Background: a drone's battery drops through a well in the body and stands in a box below it. Datum: the battery's vertical centre line and the body's flat underside; x runs rearward.
- Battery: 122 x 68 mm, 2.6 kg, with its underside 99.8 mm below the body. Guides in the well hold its upper part; the box must keep its foot from swinging.
- Well opening: x = -68 to 63, y = ±36.
- Pilot holes of 2.4 mm, 9 mm deep, in the underside: (-51, ±43.5) and (44, ±43.5).
- Load: 70 N downward, in the hardest climb.
- A tank lifts out directly ahead and needs everything forward of x = -81.
- The well is open to the sky, and the drone is hosed down; water must not collect.
- Quantity: 2,000 a year.

A deep, thin-walled tray with fixing ears suits one moulding. Glass-filled nylon keeps the walls at 2.2 mm. The 70 N load puts about 18 N on each of the four screws, which pass ears 3.5 mm thick.

The draft of 0.75 degrees does a second job. The battery has 0.6 mm of play on each side at the floor and 1.9 mm at the mouth, so the box leads it in and holds its foot closely.

Nine ribs stiffen the upper walls, three on each long side and three at the rear. They stand 3.5 mm proud at the rim and run out to nothing after about 48 mm. The front has none, and stays 16 mm clear of the tank's path.

Three slots of 33 x 13 mm, four smaller slots along the edges and a hole in each rear corner let the water out of the floor.

CAD program (CadQuery, mm):

```python
"""Battery box."""

import math
import cadquery as cq

DRAFT = 0.75
SIDES = (-1, 1)
CLEAR_M3 = 3.4
DECK_SCREWS = [(85, 43.5), (231, 36)]
BATTERY_X, BATTERY_SIZE = 136, (122, 68, 230)
BOX_DEPTH, BOX_EAR = 102, 3.5
BOX_WALL, BOX_PLAY, BOX_COVE = 2.2, 0.6, 0.8
BOX_SCREWS = [DECK_SCREWS[0], (180, 43.5)]
BOX_RIBS_X, BOX_RIBS_Y, BOX_RIB_LENGTH = (108, 136, 164), (-20, 0, 20), 58
BOX_SLOTS_PITCH, BOX_SLOT = 40, (33, 13)
BOX_EDGE_SLOT, BOX_EDGE_Y, BOX_CORNER_X, BOX_PANEL = (14, 4), 32, 58, (110, 57)


def tan(angle):
    return math.tan(math.radians(angle))


def both_sides(points):
    return [(x, side * y) for x, y in points for side in SIDES]


def solid_of(rings):
    faces = [cq.Face.makeFromWires(cq.Wire.makePolygon([cq.Vector(*p) for p in ring], close=True)) for ring in rings]
    return cq.Solid.makeSolid(cq.Shell.makeShell(faces))


BOX_FLOOR = -BOX_DEPTH + BOX_WALL
# Length and width of the cavity at the rim
BOX_OUTLINE = [size + 2 * (BOX_PLAY - BOX_FLOOR * tan(DRAFT)) for size in BATTERY_SIZE[:2]]

long, half = (size / 2 + BOX_WALL for size in BOX_OUTLINE)
ears = [(x - BATTERY_X, y) for x, y in both_sides(BOX_SCREWS)]

box = cq.Workplane("XY").rect(2 * long, 2 * half).extrude(-BOX_DEPTH, taper=DRAFT)
box = box.union(
    cq.Workplane("XY")
    .pushPoints([(x, y - math.copysign(3, y)) for x, y in ears])
    .slot2D(14, 9, 90)
    .extrude(-BOX_EAR, taper=1)
)

# Ribs that run out toward the floor
root, tip = [(-1.5, -1.6, 0), (3.5, -1, 0), (3.5, 1, 0), (-1.5, 1.6, 0)], (-1.5, 0, -BOX_RIB_LENGTH)
rib = cq.Workplane(obj=solid_of([root, *([root[k - 1], root[k], tip] for k in range(4))]))
for x, y, turn in [*((x - BATTERY_X, s * half, 90 * s) for x in BOX_RIBS_X for s in SIDES), *((long, y, 0) for y in BOX_RIBS_Y)]:
    box = box.union(rib.rotate((0, 0, 0), (0, 0, 1), turn).translate((x, y, 0)))

# The cavity stands above the rim by the cove radius, and all its edges are round
grow = BOX_COVE * (1 / math.cos(math.radians(DRAFT)) - 1 + tan(DRAFT))
cavity = (
    cq.Workplane("XY")
    .workplane(offset=BOX_COVE)
    .rect(*(size + 2 * grow for size in BOX_OUTLINE))
    .extrude(BOX_FLOOR - BOX_COVE, taper=DRAFT)
    .edges()
    .fillet(BOX_COVE)
)
box = box.cut(cavity)

box = (
    box.pushPoints(ears)
    .circle(CLEAR_M3 / 2)
    .cutBlind(-BOX_DEPTH)
    .rarray(BOX_SLOTS_PITCH, 1, 3, 1)
    .slot2D(*BOX_SLOT, 90)
    .cutBlind(-BOX_DEPTH)
    .rarray(BOX_SLOTS_PITCH, 2 * BOX_EDGE_Y, 2, 2)
    .slot2D(*BOX_EDGE_SLOT)
    .cutBlind(-BOX_DEPTH)
    .pushPoints(both_sides([(BOX_CORNER_X, BOX_EDGE_Y)]))
    .circle(BOX_EDGE_SLOT[1] / 2)
    .cutBlind(-BOX_DEPTH)
)
panel = cq.Workplane("XY").workplane(offset=BOX_FLOOR).rect(*BOX_PANEL).extrude(-0.4).edges("|Z").fillet(4)

result = box.cut(panel)
```
